A servo opens the carburettor of a drone engine, and this part passes its movement on.

- Servo shaft and throttle shaft are parallel, 65 mm apart. Each has a lever of 16 mm radius.
- Both levers must turn together through the same 75°, half to each side of square to the line between the shafts.
- Each lever carries a 4 mm shoulder screw with a 6 mm long shoulder and a 7 mm head. This part turns on the shoulders and must not be clamped.
- The servo can push or pull with 2 N m when stalled.
- Constant vibration, petrol and oil mist. No lubrication.
- Required: 300 a year.

Equal levers turn through equal angles if the link is as long as the distance between the shafts. The eyes are therefore 65 mm apart, which makes a parallelogram.

Acetal runs dry on steel screws and stands petrol, so the eyes need no bushes. The link is milled from 5 mm sheet as a plain bar, 9 mm wide with round ends.

At the ends of travel a stalled servo gives 2 / (0.016 × cos 37.5°) = 158 N. Beside each eye 4.8 × 5 = 24 mm² is left, so the pull is 7 MPa. In compression the bar would buckle at about 600 N.

The eyes are 4.2 mm, free on the 4 mm shoulders. The 5 mm thickness leaves 1 mm of end play on the 6 mm shoulder, so tightening the screws can't clamp the link.

CAD program (build123d, mm):

```python
"""Throttle link."""

from typing import NamedTuple
from build123d import *

CARB_Z = -115
SERVO_Z = -50
LINK_T, LINK_W, LINK_EYE_D = 5, 9, 4.2
Z = Vector(0, 0, 1)
STAND = (Align.CENTER, Align.CENTER, Align.MIN)


def facing(at, way, x=None):
    """The place at a point whose z axis looks that way."""
    return Plane(origin=Vector(at), z_dir=Vector(way), x_dir=x).location


class Bore(NamedTuple):
    """A drilled hole; with "tap" it is threaded to tap_depth, with "ream" reamed."""

    at: tuple
    along: Vector
    d: float
    depth: float
    tap: float = 0
    tap_depth: float = 0
    ream: bool = False
    blind: bool = False


def drill(bores):
    """Takes the holes out of the piece that is being built."""
    sizes = {}
    for b in bores:
        for size in {(b.d, b.depth), (b.tap, b.tap_depth)} if b.tap_depth < b.depth else {(b.tap, b.tap_depth)}:
            sizes.setdefault(size, []).append(facing(b.at, b.along))
    for (d, depth), places in sorted(sizes.items()):
        if d:
            with Locations(*places):
                Cylinder(d / 2, depth, align=STAND, mode=Mode.SUBTRACT)


def plate(outline, t, bores=()):
    with BuildPart() as part:
        extrude(outline, amount=t, dir=Z)
        drill(bores)
    return part.part


LINK_BORES = [Bore((x, 0, LINK_T), -Z, LINK_EYE_D, LINK_T) for x in (0, SERVO_Z - CARB_Z)]

with BuildSketch() as outline:
    with Locations(((SERVO_Z - CARB_Z) / 2, 0)):
        SlotCenterToCenter(SERVO_Z - CARB_Z, LINK_W)

result = plate(outline.sketch, LINK_T, LINK_BORES)
```
